- Gives a toy engine's driven wheel its grip on hard indoor floors.
- Fits a plastic rim 7.5 mm wide, 33.5 mm across at the inner edge and 33.34 mm at the outer one. The rim has no flanges.
- Rolling diameter about 40 mm; it sets the speed and the ride height.
- Carries up to 1.2 N and passes on at most 1.3 N of drive at rated torque, forwards and backwards.
- The wheel also scrubs when the engine turns on the spot.
- Fitted by hand in the factory; a child shouldn't be able to roll it off easily.
- 100,000 a year.

Grip on smooth floors calls for a soft material. I choose TPE, because it moulds on ordinary injection presses and needs no curing.

The bore is 32.7 mm at the wide end and follows the rim's 0.6° taper. It is 0.8 mm smaller than the rim all along, so the tyre stretches by 0.8 / 32.7 = 2.4% and holds without glue. How well it resists a child's fingers is to be tested.

The wall is about 3.7 mm thick. The tread measures 40 mm as moulded, and some 0.6 mm more once stretched on the rim. Sixty grooves, 0.9 mm wide and 0.5 mm deep, run straight across and leave ribs about 1.2 mm wide that can flex. The edges are rounded to 0.8 mm, so that the tyre scrubs round without catching.

The mould parts round the middle of the tread, and the core forms the whole bore.

CAD program (CadQuery, mm):

```python
"""Tyre."""

import cadquery as cq

LEAST_DRAFT = 0.6
HUB_D = 33.5
HUB_W = 7.5
TYRE_D, TYRE_RIBS, TYRE_GROOVE, TYRE_TREAD, TYRE_SHOULDER = 40, 60, 0.9, 0.5, 0.8
TYRE_STRETCH = 0.8  # on the diameter

bore = (
    cq.Workplane("XY", origin=(0, 0, -HUB_W))
    .circle((HUB_D - TYRE_STRETCH) / 2)
    .extrude(HUB_W, taper=LEAST_DRAFT)
)

tyre = (
    cq.Workplane("XY")
    .circle(TYRE_D / 2)
    .extrude(-HUB_W)
    .edges("%CIRCLE")
    .fillet(TYRE_SHOULDER)
    .cut(bore)
    .polarArray(TYRE_D / 2, 180 / TYRE_RIBS, 360, TYRE_RIBS)
    .rect(2 * TYRE_TREAD, TYRE_GROOVE)
    .cutBlind(-HUB_W)
)

result = tyre
```
